A toughened pane, 435 x 900 x 5 mm with 50 mm corners and weighing 4.9 kg, lies behind the window of a swinging steel door. The window, on the same centre, is 405 x 870 mm with 35 mm corners. Clips with a step of 7 mm from the door's sheet hold the pane at top and bottom. Something must bed the glass on the sheet all round, keep it from rattling and touching steel, and stop splashes from creeping through. It should hardly show from outside. The kiosks stand indoors and are wiped down daily; 300 are needed a year.

The clips settle the thickness: 7 mm less 5 mm of glass leaves 2, so I use 2 mm foam tape that sticks on both faces. It gives where a painted sheet is not quite flat, which a hard gasket would not.

Its outside follows the pane, 435 x 900. The inside is 407 x 872, set back 1 mm from the window's edge all round, so that no foam shows past the paint when it is laid slightly off. That leaves a band 14 mm wide for the adhesive.

I cut it as one closed ring. Strips would waste less foam, but they leave four joints at the corners, where water collects, and take longer to lay straight. At 300 a year a laser cuts the ring from sheet without a die, and smaller pieces can be nested in the middle.

CAD program (CadQuery, mm):

```python
"""Side glazing tape."""

import cadquery as cq

TAPE = 2
GLASS_LAP = 15
SIDE_WINDOW = (405, 870)
SIDE_WINDOW_R = 35
thickness = TAPE
rim_only = True

piece = (
    cq.Workplane("XY")
    .rect(SIDE_WINDOW[0] + 2 * GLASS_LAP, SIDE_WINDOW[1] + 2 * GLASS_LAP)
    .extrude(thickness)
    .edges("|Z")
    .fillet(SIDE_WINDOW_R + GLASS_LAP)
)
if rim_only:
    opening = (
        cq.Workplane("XY")
        .rect(SIDE_WINDOW[0] + 2, SIDE_WINDOW[1] + 2)
        .extrude(thickness)
        .edges("|Z")
        .fillet(SIDE_WINDOW_R + 1)
    )
    piece = piece.cut(opening)

result = piece
```
